Valves sit in round openings at the crown of a helium hull. This part lies inside the skin and gives the valve's screws something to pull against.

- Skin: 0.4 mm fabric, outside radius 3,260 mm, with a 206 mm hole.
- Outside lie a 1.5 mm rubber gasket, squeezed by 0.3 mm, and a flange of 270 mm diameter rolled to the hull.
- Eight M5 screws, 10 mm long, stand square to the skin on a 240 mm circle, the first 22.5° from the hull's lengthwise line. Their heads seat 4.2 mm above the skin's outside, on 1 mm nylon washers that seal the screw holes.
- Gas pressure up to 850 Pa; no leak past the gasket.
- It must stay in place when the valve comes off, as nobody can reach inside a hull full of helium.
- Eight a year.

The ring has to follow the hull. Over 270 mm a flat one would touch the skin at its sides and stand off by 135² / (2 × 3,260) = 2.8 mm at its fore and aft ends, and the gasket gives only 0.3 mm. So I cut it by laser from 5052-H32 sheet and roll it to the inside of the skin.

It is 5 mm thick, one screw diameter, with M5 threads tapped straight into it. A 10 mm screw passes right through the thread and stands out by 0.4 mm. The threads are tapped after rolling, square to the curve. Bore and outside match the skin's hole and the flange, 206 and 270 mm, so the gasket is backed over its whole face. The ring is bonded to the skin and stays there when the valve is lifted out. It is anodised.

CAD program (OpenSCAD, mm):

```openscad
// Clamp ring.

$fn = 240;

HULL_R = 3260;
SKIN = 0.4;  // polyurethane-coated fabric, 200 g/m2
PORT_HOLE_D = 206;
PORT_FLANGE_D = 270;
PORT_PCD = 240;
PORT_SCREWS = 8;
CLAMP_RING_T = 5;
CLAMP_SCREW_HOLE_D = 5;
ARC_STEPS = 48;

function polar(r, a) = [r * cos(a), r * sin(a)];

// Points from one angle to another, round the hull's axis.
function arc(r, from, to) =
    [for (k = [0:ARC_STEPS]) polar(r, from + (to - from) * k / ARC_STEPS) - [0, HULL_R]];

// Square to the skin round a port.
module port_screws(skin_r) {
    for (k = [0:PORT_SCREWS - 1]) {
        p = polar(PORT_PCD / 2, (k + 0.5) * 360 / PORT_SCREWS);
        translate([0, p.y, -skin_r])
            rotate([0, p.x / skin_r * 180 / PI, 0])
                translate([0, 0, skin_r])
                    children();
    }
}

// A sheet rolled to lie lift above the skin, which touches the origin.
module wrap(radius, lift, thickness, width) {
    half = width / 2 / radius * 180 / PI * 1.05;
    rotate([90, 0, 0])
        linear_extrude(2 * width, center = true)
            polygon(concat(
                arc(radius + lift, 90 + half, 90 - half),
                arc(radius + lift + thickness, 90 - half, 90 + half)
            ));
}

// It is bonded to the skin's inside, and stays there when its port comes off.
module clamp_ring(skin_r) {
    difference() {
        intersection() {
            wrap(skin_r, -SKIN - CLAMP_RING_T, CLAMP_RING_T, PORT_FLANGE_D);
            cylinder(d = PORT_FLANGE_D, h = 40, center = true);
        }
        cylinder(d = PORT_HOLE_D, h = 40, center = true);
        port_screws(skin_r)
            cylinder(d = CLAMP_SCREW_HOLE_D, h = 40, center = true, $fn = 96);
    }
}

clamp_ring(HULL_R);
```
